The piston in our bicycle caliper pushes a steel pad plate and has hot metal on one side and mineral oil on the other. Keep the heat out of the oil.

Distances are from the rotor's middle. The cylinder is 21 mm in diameter with its floor at 14.8 mm; the back of a new pad's plate is at 5.15 mm. A square rubber seal sits in the cylinder wall from 7 to 9.3 mm and grips the piston. Oil enters the outer cylinder through a slanted 2.5 mm hole, which opens in the wall from 13 mm to the floor. The inner cylinder has the same slanted hole, which leads on to the outer one, and is fed by a straight 2.5 mm hole from the hose, which opens in the wall from 11.75 to 14.25 mm. The piston creeps toward the rotor by up to 2.75 mm as the lining wears to its plate, and it must stay guided behind the seal.

Peak pressure is 200 bar, so 6.9 kN. Two per brake: 200,000 a year.

Glass-filled phenolic conducts far less heat than metal and stays hard when hot. It is moulded, and the outside is then turned to 20.94 mm, which leaves 0.06 mm in the cylinder.

The length is 9.1 mm, so with a new pad there is 0.55 mm of oil behind it. The pad side has a hollow 13 mm wide and 4 mm deep. Only a ring of about 180 mm² touches the plate, which cuts the path for heat. At 6.9 kN that ring sees 38 MPa in compression, which phenolic takes.

The rear edge has a 1.4 mm chamfer. The full diameter therefore ends at 12.85 mm, and the slanted hole stays open with a new pad. The hole from the hose is partly covered then, but 1.4 mm of its 2.5 mm stays open. In front of the chamfer 3.5 mm of full diameter remains behind the seal, so after 2.75 mm of wear the piston is still guided. The front edge has a 0.5 mm chamfer.

CAD program (CadQuery, mm):

```python
"""Caliper piston. Origin on its axis in the face toward the pad, 5.15 mm from the rotor's middle with a new pad; z points away from the rotor."""

import cadquery as cq

SLAVE_D, SLAVE_L, SLAVE_HOLLOW_D, SLAVE_HOLLOW = 20.94, 9.1, 13, 4  # still guided behind its seal when the lining is gone

SLAVE = [
    (SLAVE_D / 2 - 0.5, 0),
    (SLAVE_D / 2, 0.5),
    (SLAVE_D / 2, SLAVE_L - 1.4),
    (SLAVE_D / 2 - 1.4, SLAVE_L),  # the rear chamfer uncovers the oil passages
]

r = SLAVE_HOLLOW_D / 2

result = (
    cq.Workplane("XZ")
    .polyline([(r, 0), *SLAVE, (0, SLAVE_L), (0, SLAVE_HOLLOW), (r - 1, SLAVE_HOLLOW), (r - 0.2, SLAVE_HOLLOW - 0.8)])
    .close()
    .revolve(360, (0, 0, 0), (0, 1, 0))
)
```
